A heated sealing jaw, at up to 200 °C, is held by three M6 studs that pass through a plate of phenolic laminate, and each stud needs a piece that takes its tightening force past the laminate, which would creep. Measured from the jaw's flat steel back, the laminate is 7 mm thick round each stud, with a hole of 10.2 mm; above it the stud's 8 mm shoulder presses down, and a coil spring with a bore of 13.8 mm stands on the laminate round the same axis. The piece must also keep the laminate from lifting off the jaw, and 1500 are needed a year.

Laminate under a tightened stud creeps when hot, and the stud works loose. So the force has to run from the stud's shoulder to the jaw through metal only. I turn a flanged sleeve from bright bar of stainless steel 304, which stands the heat without plating and conducts it less than carbon steel would.

The tube is 7 mm long, as thick as the laminate, and stands on the jaw. It is 10 mm across in the 10.2 mm hole, and its 6.2 mm bore passes the M6 stud. The flange, 13 mm across and 1.5 mm thick, gives the 8 mm shoulder its seat and overlaps the hole's edge by 1.4 mm all round, which holds the laminate down. It still stands inside the spring with 0.4 mm to spare on each side, so the spring presses on the laminate and not on the flange.

The part in build123d (millimetres):

```python
"""Jaw sleeve."""

from build123d import *

OUTER_PAD_T = 12
PAD_POCKET = 5
JAW_SLEEVE, FLANGE_D, FLANGE_T = (6.2, 10, OUTER_PAD_T - PAD_POCKET), 13, 1.5  # a stud is tightened on a steel sleeve, not on the insulator


def outline(plane, points, radius=0):
    with BuildSketch(plane, mode=Mode.PRIVATE) as sketch:
        Polygon(*points, align=None)
        if radius:
            fillet(sketch.vertices(), radius)
    return sketch.sketch


def turned(*profile, mode=Mode.ADD):
    """Revolves (radius, z) points about z."""
    revolve(outline(Plane.XZ, profile), Axis.Z, mode=mode)


def sleeve(bore, d, length, z0=0):
    turned((bore / 2, z0), (d / 2, z0), (d / 2, z0 + length), (bore / 2, z0 + length))


def flanged_sleeve(bore, d, length):
    """Hangs under z = 0, on which a stud's shoulder bears."""
    sleeve(bore, FLANGE_D, FLANGE_T, -FLANGE_T)
    sleeve(bore, d, length, -FLANGE_T - length)


with BuildPart() as part:
    flanged_sleeve(*JAW_SLEEVE)

result = part.part
```
